This part holds the water of a small seawater pump and separates its impeller from the motor's magnet. Datum: pump axis and motor bracket's front face, Z toward the inlet, Y up.

- **Bracket:** 65.2 mm bore, face O-ring 65 x 2.5; M5 inserts at 42 mm radius every 90 degrees, M4 at 35 and -35 degrees. An index rib in the bore at 0 degrees ends at Z = -2.5, there 2.4 mm wide and 1.8 mm high.
- **Cover:** seats at Z = 24; 65 mm spigot with O-ring 65 x 2.5. It comes off while this part stays.
- **Driving magnet:** 39.5 mm bore, Z = -24 to -2. Motor shaft ends at Z = -34.
- **Impeller:** 60 mm across, clockwise from the inlet; stem 33 to 33.6 mm, back to Z = -25.
- **Fixed spindle:** 5.93 mm with a 0.5 mm flat, from Z = -30; its washer sits at Z = -22.5.
- **Cooling tube, fed from here:** 5 mm ends at X = -50, Y = 28 and -28, Z = 10; O-rings 4.8 x 1.5, M10 x 1 glands.
- **Outlet:** 1/2-14 NPT male, upward; 25 L/min, much more overloads the motor; 150 N downward.
- **Water:** 1.7 bar, 45 C.
- **Yearly:** 20,000.

Torque must cross a wall that also holds 1.7 bar. A cup does this with 1.5 mm of plastic, stressed to 0.17 x 17.5/1.5 = 2.0 MPa. It leaves 0.7 mm of water round the impeller's stem and at least 0.6 mm of air inside the driving magnet. Polypropylene resists seawater, and no eddy currents brake the magnets in it.

Chamber, cup, outlet and tube ports are one moulding, so no joint lies between them. A D-shaped socket, 7.5 mm deep and 0.08 mm tight, holds the spindle and stops it turning.

The outlet rises left of the axis, where the clockwise swirl runs upward. A throat about 7.7 mm across limits the flow: 25 L/min passes at 8.9 m/s, which takes 4.1 m of head.

The lower tube port opens at the chamber's rim and the upper one behind the throat, where pressure is lower, so water runs through the tube. Plugs close the taps' core holes.

The cover's four M5 screws pass through the housing into the bracket. Two ears for M4 screws hold the housing when the cover is off.

The model, in CadQuery:

```python
"""Housing."""

from math import radians, tan
import cadquery as cq

WALL = 3
DRAFT = 0.6
PLAY = 0.1
BRACKET_L = 47
FLANGE_R = 39.5
BOLT_R = 42
BOSS_D = 11
BOSS_NECK = 5
INDEX_W = 3.4
INDEX_L = 2.5
KEEPER_ANGLES = (-35, 35)  # two screws keep the housing on while the cover is off
HOUSING_L, BODY_R, EAR_D, BOLT_HOLE = 24, 36.8, 12, 5.5
SPIGOT_R, SPIGOT_L, SPIGOT_T, LEAD_IN = 32.5, 5, 2.2, 0.5
SEAL_R = 35.6
SEAT_R = 34.55
SEAT_W = 3
SEAT_MOUTH_R = 35.1
SEAT_LEAD = 1.5
PRY_X, PRY_DEPTH = 2.4, 1.2  # slots for a screwdriver under two opposite ears of the cover
CHAMBER_R = SPIGOT_R + PLAY
CUP_R, CUP_WALL, CUP_DEPTH, CUP_FLOOR, BACK_PAD = 17.5, 1.5, 26, 2, 1
SOCKET_R, SOCKET_DEPTH, SOCKET_GRIP = 5.5, 7.5, 0.08
NPT_TAPER = 1 / 16
OUTLET_D = 21.34
OUTLET_TIP_D = 20.72
OUTLET_X, OUTLET_TOP, OUTLET_BORE, OUTLET_CHAMFER, PORT_Z = -25.5, 66, 15, 1.5, 12
THROAT_D, THROAT_X = 8, -27.5
TAP_Y, TAP_END, TAP_W, TAP_BACK, TAP_BORE, TAP_EDGE = 28, -58, 14.5, 0.5, 6, 1.5
TAPS = [(TAP_Y, OUTLET_X), (-TAP_Y, -8)]  # height and inner end
PLUG_D = 7
PLUG_L, TAP_POCKET, TAP_POCKET_W, TAP_POCKET_LS = 4, 7, 10.5, (9.5, 24)
GLAND_D = 15
GLAND_THREAD = 10
GLAND_L = 4
GLAND_NOSE = 1
TUBE_SEAL_D = 7.5
TUBE_SEAL_W = 2
IMPELLER_AT = 52
STEM_L = 25
BUSH_PROUD = 0.5
SPINDLE_D = 5.93
SPINDLE_FLAT = 0.5
THRUST_T = 2
REAR_THRUST_AT = IMPELLER_AT - STEM_L - BUSH_PROUD - THRUST_T
SPINDLE_AT = REAR_THRUST_AT - SOCKET_DEPTH
TIE_HOLE = 4.5
TUBE_D = 5
TUBE_X = -50


def lean(depth, angle=DRAFT):
    """How far a drafted wall leans over its depth."""
    return depth * tan(radians(angle))


def turned(points, bends, radius):
    """A solid turned about Z from (radius, height) points, with its bends rounded."""
    section = cq.Sketch().polygon([*points, points[0]])
    for bend in bends:
        section.reset().vertices(cq.selectors.NearestToPointSelector((*bend, 0))).fillet(radius)
    return cq.Workplane("XZ").placeSketch(section.reset()).revolve(360, (0, 0, 0), (0, 1, 0))


def core_pin(diameter, length, foot=(0, 0, 0), direction=(0, 0, 1)):
    """A drafted round, widest at its foot."""
    return cq.Solid.makeCone(diameter / 2, diameter / 2 - lean(length), length, cq.Vector(*foot), cq.Vector(*direction))


def spindle_section(play=0):
    radius = SPINDLE_D / 2 + play
    return (
        cq.Sketch()
        .circle(radius)
        .push([(0, 2 * radius - SPINDLE_FLAT)])
        .rect(2 * radius, 2 * radius, mode="s")
        .reset()
    )


def round_axis(radius, angles):
    return [cq.Location((0, 0, 0), (0, 0, 1), angle) * cq.Location((radius, 0, 0)) for angle in angles]


BOLTS, KEEPERS = round_axis(BOLT_R, range(0, 360, 90)), round_axis(BOLT_R, KEEPER_ANGLES)


def screw_boss(length):
    """A boss with the neck that ties it to the wall."""
    neck_l = BOLT_R - SEAL_R - LEAD_IN
    return (
        cq.Workplane()
        .center(-neck_l / 2, 0)
        .rect(neck_l, BOSS_NECK)
        .extrude(length, taper=DRAFT)
        .union(core_pin(BOSS_D, length))
    )


def outlet_bore():
    bore = cq.Workplane(obj=core_pin(OUTLET_BORE, OUTLET_TOP, (OUTLET_X, OUTLET_TOP, PORT_Z), (0, -1, 0)))
    bore = bore.cut(cq.Workplane().circle(CHAMBER_R + WALL).extrude(HOUSING_L))
    # the throat through the chamber's wall
    return bore.union(core_pin(THROAT_D, CHAMBER_R, (THROAT_X, CHAMBER_R, PORT_Z), (0, -1, 0)))


def tube_port():
    """The gland's thread, the O-ring's seat behind its lead-in, and the tube's way into the tap."""
    seat_r, bore_r, floor, end = TUBE_SEAL_D / 2, TUBE_D / 2 + 2 * PLAY, GLAND_L + GLAND_NOSE + TUBE_SEAL_W, PORT_Z - TAP_BACK
    return (
        cq.Workplane("XZ")
        .polyline([(0, 0), (GLAND_THREAD / 2, 0), (GLAND_THREAD / 2, GLAND_L), (seat_r + LEAD_IN, GLAND_L), (seat_r, GLAND_L + GLAND_NOSE),
                   (seat_r, floor), (bore_r, floor), (bore_r - lean(end - floor), end), (0, end)])
        .close()
        .revolve(360, (0, 0, 0), (0, 1, 0))
    )


def tap_bore(y, end):
    """The upper tap opens into the outlet, the lower one into the chamber's rim."""
    mouth = (TAP_END, y, PORT_Z)
    bore = cq.Workplane(obj=core_pin(TAP_BORE, end - TAP_END, mouth, (1, 0, 0)))
    return bore.union(core_pin(PLUG_D, PLUG_L, mouth, (1, 0, 0)))


def tap_pockets():
    """The coring behind the taps."""
    outline = cq.Sketch()
    for (y, _), length in zip(TAPS, TAP_POCKET_LS):
        outline.push([(TUBE_X + GLAND_D / 2 + length / 2, y)]).rect(length, TAP_POCKET_W).reset()
    outline.circle(CHAMBER_R + WALL, mode="s").reset().vertices().fillet(1).reset()
    return cq.Workplane().placeSketch(outline).extrude(TAP_POCKET, taper=1)


def flange_notch():
    return (
        cq.Workplane(origin=(OUTLET_X, 0, 0))
        .box(OUTLET_D / 2 + LEAD_IN, BOLT_R, WALL, centered=False)
        .cut(cq.Workplane().circle(BODY_R + lean(HOUSING_L)).extrude(WALL))
    )


def chamber():
    """The wet room: seal seat, impeller chamber and containment cup."""
    seat, ledge = REAR_THRUST_AT - BRACKET_L, HOUSING_L - SEAT_LEAD - SEAT_W
    bends = [(CUP_R - lean(CUP_DEPTH + WALL), -CUP_DEPTH), (CUP_R, WALL), (CHAMBER_R - lean(HOUSING_L - WALL), WALL)]
    points = [(0, seat), (SOCKET_R, seat), (SOCKET_R + LEAD_IN, -CUP_DEPTH), *bends, (CHAMBER_R, ledge),
              (SEAT_R - lean(SEAT_W), ledge), (SEAT_R, ledge + SEAT_W), (SEAT_MOUTH_R, HOUSING_L), (0, HOUSING_L)]
    return turned(points, bends, 1)


cup_r, cup_end, socket = CUP_R + CUP_WALL, -CUP_DEPTH - CUP_FLOOR, SPINDLE_AT - BRACKET_L

# cup, spigot, flange and body
bends = [(SOCKET_R, cup_end), (cup_r - lean(-cup_end), cup_end), (cup_r, -BACK_PAD)]
points = [(0, socket - CUP_FLOOR), (SOCKET_R - lean(SOCKET_DEPTH), socket - CUP_FLOOR), *bends,
          (SPIGOT_R - SPIGOT_T, -BACK_PAD), (SPIGOT_R - SPIGOT_T + lean(SPIGOT_L), -SPIGOT_L), (SPIGOT_R - LEAD_IN, -SPIGOT_L),
          (SPIGOT_R - lean(SPIGOT_L), LEAD_IN - SPIGOT_L), (SPIGOT_R, 0), (FLANGE_R - lean(WALL), 0), (FLANGE_R, WALL),
          (BODY_R + lean(HOUSING_L), WALL), (BODY_R, HOUSING_L), (0, HOUSING_L)]
housing = turned(points, bends, 1.5)
housing = housing.cut(flange_notch())  # lets the mould reach behind the outlet
housing = housing.cut(  # index notch
    cq.Workplane(origin=(SPIGOT_R, 0, -SPIGOT_L)).rect(2 * WALL, INDEX_W).extrude(INDEX_L + LEAD_IN, taper=DRAFT)
)

# coolant taps
back = TAP_W / 2 - lean(PORT_Z)
for y, end in TAPS:
    housing = housing.union(
        cq.Workplane("YZ", origin=(TAP_END, y, 0))
        .moveTo(-TAP_W / 2, PORT_Z)
        .lineTo(-back, TAP_BACK)
        .lineTo(back, TAP_BACK)
        .lineTo(TAP_W / 2, PORT_Z)
        .threePointArc((0, PORT_Z + TAP_W / 2), (-TAP_W / 2, PORT_Z))
        .close()
        .extrude(end - TAP_END)
    )
housing = housing.faces("<X").edges().fillet(TAP_EDGE)

# outlet: the thread's crests taper until they reach the pipe's diameter
cone_l = (OUTLET_D - OUTLET_TIP_D) / NPT_TAPER
outlet = cq.Workplane("XZ", origin=(OUTLET_X, 0, PORT_Z)).circle(OUTLET_D / 2).extrude(-(OUTLET_TOP - cone_l))
outlet = outlet.union(
    cq.Solid.makeCone(OUTLET_D / 2, OUTLET_TIP_D / 2, cone_l, cq.Vector(OUTLET_X, OUTLET_TOP - cone_l, PORT_Z), cq.Vector(0, 1, 0))
)
housing = housing.union(outlet).faces(">Y").edges().chamfer(OUTLET_CHAMFER)

# screw bosses on their ears
housing = housing.union(
    cq.Workplane()
    .pushPoints(BOLTS + KEEPERS)
    .circle(EAR_D / 2)
    .pushPoints(KEEPERS)
    .circle(TIE_HOLE / 2)
    .extrude(WALL)
)
boss = screw_boss(HOUSING_L - WALL).translate((0, 0, WALL)).val()
bolt_hole = cq.Solid.makeCone(BOLT_HOLE / 2, BOLT_HOLE / 2 + lean(HOUSING_L), HOUSING_L)
for bolt in BOLTS:
    housing = housing.union(cq.Workplane(obj=boss.moved(bolt))).cut(cq.Workplane(obj=bolt_hole.moved(bolt)))
housing = housing.cut(
    cq.Workplane(origin=(0, 0, HOUSING_L - PRY_DEPTH))
    .pushPoints([(PRY_X, BOLT_R), (PRY_X, -BOLT_R)])
    .box(BOSS_D / 2, BOSS_D - 1, PRY_DEPTH, centered=(False, True, False))
)

# passages, the spindle's socket, and the ports of the cooling tube
housing = housing.cut(chamber()).cut(outlet_bore())
for y, end in TAPS:
    housing = housing.cut(tap_bore(y, end))
housing = housing.cut(tap_pockets())
housing = housing.cut(
    cq.Workplane(origin=(0, 0, socket)).placeSketch(spindle_section(-SOCKET_GRIP / 2)).extrude(SOCKET_DEPTH)
)
for y, _ in TAPS:
    housing = housing.cut(tube_port().translate((TUBE_X, y, TAP_BACK)))

result = housing
```
